- Inlet valve of a compressor's second stage, opened by suction 920 times a minute; 3,000 a year.
- Datum: the middle of the 54 mm cylinder bore, x across.
- It lies under a ground valve plate. The inlet port, 14 mm across, is at x 12; the outlet port, 12 mm across, is at x -14 and must stay open.
- Two 3 mm pins at x -30, 18 mm to either side, locate it. Cylinder and plate pinch it there, out to x -24, as they squeeze the 0.5 mm gasket round it by up to a tenth.
- On the far side a notch 11.1 mm wide runs out to x 34. Its floor stops the reed after 3 mm.
- Shut, it bears up to 13 bar over the inlet port.
- Hot air with oil mist.

The reed must bend millions of times and still hold 13 bar over a 14 mm hole. Hard 301 stainless strip, 0.46 mm thick to suit the gasket, does both. Shut, it sees about 1.24 x 1.3 x (7 / 0.46)² = 373 MPa; at 0.25 mm that would be 1,260.

A tongue 24 mm wide covers the port with 5 mm to spare all round. An 8 mm tab carries on to x 32 and lands in the notch, so the stop never touches the sealing part. Dropping 3 mm over 56 mm bends the root to about 125 MPa. The 13 mm window for the outlet port leaves two 5.5 mm strips, where it is at most about 225.

The heel is a 12 mm wide bar with round ends and two 3.2 mm pin holes. Inner corners are rounded to 1.9 mm against cracks. The reed is blanked, and its edges are brushed and polished, since its narrow tab and strips could bend in a tumbler.

CAD program (CadQuery, mm):

```python
"""Small inlet reed. The middle of the cylinder bore is at x = 0, y = -50, and the reed's underside at z = 0."""

from math import sqrt
import cadquery as cq

HP_Y = -50
INLET_T = 0.46
REED_W = 24
TAB_W = 8
HEEL_W = 12
HEEL_EAR = 18
REED_PIN_D = 3
HP_VALVES = [(HP_Y, -24, 12, 14, 32)]
OUTLET_X = -14
OUTLET_D = 12


def reed_pins(valves):
    """The two pins, shut in between cylinder and valve plate, that locate one stage's inlet reeds by their heel."""
    x = valves[0][1] - HEEL_W / 2
    return [(x, valves[0][0] - HEEL_EAR), (x, valves[-1][0] + HEEL_EAR)]


def reed_heel(valves):
    (x, y0), (_, y1) = reed_pins(valves)
    return (
        cq.Workplane("XY")
        .center(x, (y0 + y1) / 2)
        .slot2D(y1 - y0 + HEEL_W, HEEL_W, 90)
        .extrude(INLET_T)
    )


valves = HP_VALVES
y, root, inlet_x, _, tip = valves[0]

blade = (
    cq.Workplane("XY")
    .center((root + inlet_x) / 2, y)
    .rect(inlet_x - root, REED_W)
    .extrude(INLET_T)
)
disc = cq.Workplane("XY").center(inlet_x, y).circle(REED_W / 2).extrude(INLET_T)
tab = (
    cq.Workplane("XY")
    .center((inlet_x + tip) / 2, y)
    .slot2D(tip - inlet_x, TAB_W)
    .extrude(INLET_T)
)
plate = reed_heel(valves).union(blade).union(disc).union(tab)

# inner corners at the heel and at the tab
neck_x = inlet_x + sqrt(REED_W**2 - TAB_W**2) / 2
corners = cq.selectors.BoxSelector(
    (root - 0.5, y - REED_W / 2 - 0.5, -1), (root + 0.5, y + REED_W / 2 + 0.5, 1)
) + cq.selectors.BoxSelector(
    (neck_x - 0.5, y - TAB_W / 2 - 0.5, -1), (neck_x + 0.5, y + TAB_W / 2 + 0.5, 1)
)
plate = plate.edges("|Z").edges(corners).fillet(1.9)

result = (
    plate.faces(">Z")
    .workplane(origin=(0, 0, 0))
    .pushPoints([(OUTLET_X, y)])
    .hole(OUTLET_D + 1)
    .faces(">Z")
    .workplane(origin=(0, 0, 0))
    .pushPoints(reed_pins(valves))
    .hole(REED_PIN_D + 0.2)
)
```
